The tray of an overbed table hangs out to one side of its column. This arm carries it; 1,000 are needed yearly.

Distances run from the column's axis toward the tray's free end.

- Below: a steel plate, 90 x 50 x 4 mm, centred on the axis and welded to the arm.
- Above: three steel cross straps, 25 mm wide, welded on at -38, 282 and 602 mm. Their undersides are 25.4 mm above the plate.
- The tray spans -168 to 732 mm. The arm should stay well back from its ends, out of sight.

Loads: 60 N of tray and fittings, spread along the tray, and 88 N at 716 mm. Separately, a hand on the tray's long edge twists the arm with 37 Nm. The ends will be closed with push-in plugs. It is wiped with detergent.

The plate and straps leave 25.4 mm of height, a stock tube size. I lay a 38.1 x 25.4 mm tube flat. The wide side gives the straps and plate a broad seat, and the closed section resists the hand's twist with about 11 MPa.

Bending is greatest at the plate's edge, 45 mm from the axis: 88 x 671 plus about 16,000 Nmm from the tray makes 75 Nm. With a 1.9 mm wall the section modulus is 1,769 mm³, so the stress is 42 MPa. S235 is ample and welds well to the plate and straps.

A length of 700 mm, from -68 to 632, runs 17.5 mm past the outer straps, so their welds stay clear of the ends. It also stops 100 mm short of the tray at both ends. The tube is only sawn square, with no holes, and powder-coated after welding.

The part in CadQuery (millimetres):

```python
"""Arm. The origin is its middle, 282 mm from the column's axis; +x runs toward the tray's free end, +z up."""

import cadquery as cq

TUBE, TUBE_R = 38.1, 2.5  # the arm's width, 1 1/2 inch, and its corner radius
TUBE_WALL = 1.9  # 14 gauge
ARM_L, ARM_H = 700, 25.4  # 1 1/2 x 1 inch


def tube_section(width=TUBE, depth=TUBE, wall=TUBE_WALL, radius=TUBE_R):
    outer = cq.Sketch().rect(width, depth).vertices().fillet(radius).reset()
    inner = (
        cq.Sketch()
        .rect(width - 2 * wall, depth - 2 * wall)
        .vertices()
        .fillet(radius - wall)
        .reset()
    )
    return outer.face(inner, mode="s")


arm = (
    cq.Workplane("YZ")
    .placeSketch(tube_section(depth=ARM_H))
    .extrude(ARM_L / 2, both=True)
)

result = arm
```
